Design the lower half of a drone's plug-in battery pack, 5,000 a year. The pack is lowered in by hand many times a day, and its plug must not carry side loads.

Datum: centre of the pack on the joint with the lid; y forward, z up, in mm.

- Cells: a block 216 × 73.6 × 133, 3 kg, its top at z = −2. Leads and tabs need about 15 at each end.
- Guides: an upright channel on each side of the craft, from z = −2 down to −126. Taken at z = 0, its mouth is 42.6 wide at x = ±131.4 and it narrows to 40.8 at x = ±136; at its foot it is 2.2 narrower and 1.3 nearer the middle. The channels' tops carry the pack.
- Plug: 56 × 10, pointing down at (0, −69). Its socket on the craft leaves 0.8 on every side, and the socket's contacts follow the blades.
- Latch: a sprung part fixed from below at (±8, −83).
- Lid: outline 276 × 88, with a nose reaching back to y = −92, 138 wide at its root and 90 at its end.

Expect drops, spray and a possible cell fire.

A possible cell fire asks for a flame-retardant plastic, and drops ask for a tough one, so I mould the case in PC-ABS V0 with 2 mm walls.

The box is 262 × 82 mm at the top and 137 mm deep, with 0.6° of draft. At the floor the cells still have about 0.8 mm on each long side. On each end an upright rib, 5 mm proud with a 40 mm crest, runs in the craft's channel. The ribs take the loads fore and aft, and the box's ends take those sideways on the channels' edges, each after 0.4 mm of play. As the pack can also turn a little, the plug may move 0.6 mm; the socket leaves 0.8, so the plug only has to mate.

Round the top is a flat rim, 2 mm thick. Its ends rest on the channels' tops and set the pack's height. At the back it grows into the nose, with an opening 0.3 to 0.4 mm larger than the plug on every side and two bosses for the latch's screws.

A 2 mm tongue inside the rim locates the lid for welding. Four hollow feet, 17 mm across at the floor and 15 mm at their ends, stand 16 mm below the floor.

V0 plastic doesn't feed a fire, but the gas of a burning cell would burst a welded case without a vent. So the floor has two 16 mm holes at (±119, 0), 3 mm beyond the cells' ends, each covered by a waterproof burst membrane, 24 mm across and glued on from below, that lets air through and opens at 10 kPa; the feet keep them off the ground. Without that breathing, a pack that warms by 30 °C would reach 10 kPa and open them in ordinary use.

Left open, the gap round the plug would let spray in. At assembly it is filled from below with neutral alkoxy silicone, which attacks neither copper nor polycarbonate, and wiped flush to keep clear of the socket.

CAD program (CadQuery, mm):

```python
"""Battery case. Here z counts from the ground under the craft: the brief's z = 0, the joint with the lid, is BATTERY_SEAM, at 376.86."""

import math
import cadquery as cq

Z = cq.Vector(0, 0, 1)
WALL = 2  # of case and lid
TAIL = cq.Vector(0, -72, 320)
NOSE = cq.Vector(0, 215, 394)
FRAME_HEIGHT = 48
BEAM_FROM, BEAM_TO = (place + Z * (FRAME_HEIGHT / 2) for place in (TAIL, NOSE))
BEAM_WAY = (BEAM_TO - BEAM_FROM).normalized()
BRACKET_DROP = 5
BATTERY_Y = -26
RAIL_TOP = 24
BATTERY_FOOT = 224
BATTERY_FLOOR = 240
CASE_DRAFT = 0.6
BATTERY_SEAM = BEAM_FROM.z + (BATTERY_Y - BEAM_FROM.y) * BEAM_WAY.z / BEAM_WAY.y - BRACKET_DROP + RAIL_TOP + WALL
BATTERY_PLAN = [(131, -41), (131, -21), (136, -20), (136, 20), (131, 21), (131, 41)]
LID_PLAN = [(45, -92), (69, -44), (138, -44), (138, 44)]
PLUG_Y = -69
LATCH_SCREW = (8, -83)
PLUG_SIZE = (56, 10)
VENT, VENT_D = (119, 0), 16  # beyond the cells' ends


def tan(degrees):
    return math.tan(math.radians(degrees))


def rect(x0, x1, y0, y1):
    return [(x0, y0), (x1, y0), (x1, y1), (x0, y1)]


def mirrored(half):
    """An outline or pattern from its right half."""
    return [*half, *[(-x, y) for x, y in reversed(half)]]


def each(value, count):
    return list(value) if isinstance(value, (list, tuple)) else [value] * count


def shrunk(corners, by):
    """An anticlockwise outline with its sides moved in."""
    p, out = [cq.Vector(*c) for c in corners], []
    for k, here in enumerate(p):
        a, b = Z.cross((here - p[k - 1]).normalized()), Z.cross((p[(k + 1) % len(p)] - here).normalized())
        turn = a.cross(b).z
        out.append((here.x + by * (b.y - a.y) / turn, here.y + by * (a.x - b.x) / turn))
    return out


def outline(corners, z, radius=0, inset=0):
    """A polygon with rounded corners at height z, moved in by inset."""
    p, arcs = [cq.Vector(*c) for c in shrunk(corners, inset)], []
    for k, (here, r) in enumerate(zip(p, each(radius, len(p)))):
        a, b = (p[k - 1] - here).normalized(), (p[(k + 1) % len(p)] - here).normalized()
        r = r and max(r - inset * math.copysign(1, b.cross(a).z), 0.3)
        half = a.getAngle(b) / 2
        points = (here + a * (r / math.tan(half)), here + (a + b).normalized() * (r / math.sin(half) - r), here + b * (r / math.tan(half)))
        arcs.append([(v.x, v.y) for v in points])
    sketch = cq.Workplane("XY", origin=(0, 0, z)).moveTo(*arcs[-1][2])
    for start, middle, end in arcs:
        sketch = sketch.lineTo(*start)
        if math.dist(start, end) > 1e-6:
            sketch = sketch.threePointArc(middle, end)
    return sketch.close().val()


def pad(corners, radius, z0, z1, draft, inset=0):
    """Lofts an outline from z0 to z1; with draft it narrows toward z1."""
    start = outline(corners, z0, radius, inset)
    end = outline(corners, z1, radius, inset + abs(z1 - z0) * tan(draft))
    return cq.Workplane(obj=cq.Solid.makeLoft([start, end], True))


def boss(at, along, d, height, draft):
    """A round boss or cored hole, d across at its root or mouth."""
    return cq.Workplane(obj=cq.Solid.makeCone(d / 2, d / 2 - height * tan(draft), height, cq.Vector(*at), along))


def case_form(inset=0):
    form = pad(mirrored(BATTERY_PLAN), [9, 0, 0, 0, 0, 9] * 2, BATTERY_SEAM + inset, BATTERY_FLOOR + inset, CASE_DRAFT, inset)
    for x, y in mirrored([(119, -29), (119, 29)]):  # feet
        form = form.union(boss((x, y, BATTERY_FLOOR + 4), -Z, 18 - 2 * inset, BATTERY_FLOOR + 4 - BATTERY_FOOT - inset, 4))
    return form


PLUG_PLAN = rect(-PLUG_SIZE[0] / 2, PLUG_SIZE[0] / 2, PLUG_Y - PLUG_SIZE[1] / 2, PLUG_Y + PLUG_SIZE[1] / 2)
LID_ROUND = [8, 4, 10, 10, 10, 10, 4, 8]

case = (
    case_form()
    .union(pad(mirrored(LID_PLAN), LID_ROUND, BATTERY_SEAM, BATTERY_SEAM - WALL, 2))
    .union(pad(mirrored(LID_PLAN), LID_ROUND, BATTERY_SEAM, BATTERY_SEAM + 2, 5, inset=WALL + 0.2))  # the tongue that locates the lid
    .cut(pad(mirrored(LID_PLAN), LID_ROUND, BATTERY_SEAM, BATTERY_SEAM + 3, -2, inset=WALL + 1.6))
    .cut(case_form(WALL))
)
for x, y in mirrored([LATCH_SCREW]):
    case = case.union(boss((x, y, BATTERY_SEAM), Z, 6.2, 6, 1))
    case = case.cut(boss((x, y, BATTERY_SEAM - WALL), Z, 2.25, 6 + WALL, -0.5))
case = case.cut(pad(PLUG_PLAN, 2, BATTERY_SEAM - WALL - 1, BATTERY_SEAM + 1, 2, inset=-0.4))  # silicone fills the gap round the plug
for x, y in mirrored([VENT]):  # a burst membrane is glued over each from below
    case = case.cut(boss((x, y, BATTERY_FLOOR), Z, VENT_D, WALL, 1))

result = case
```
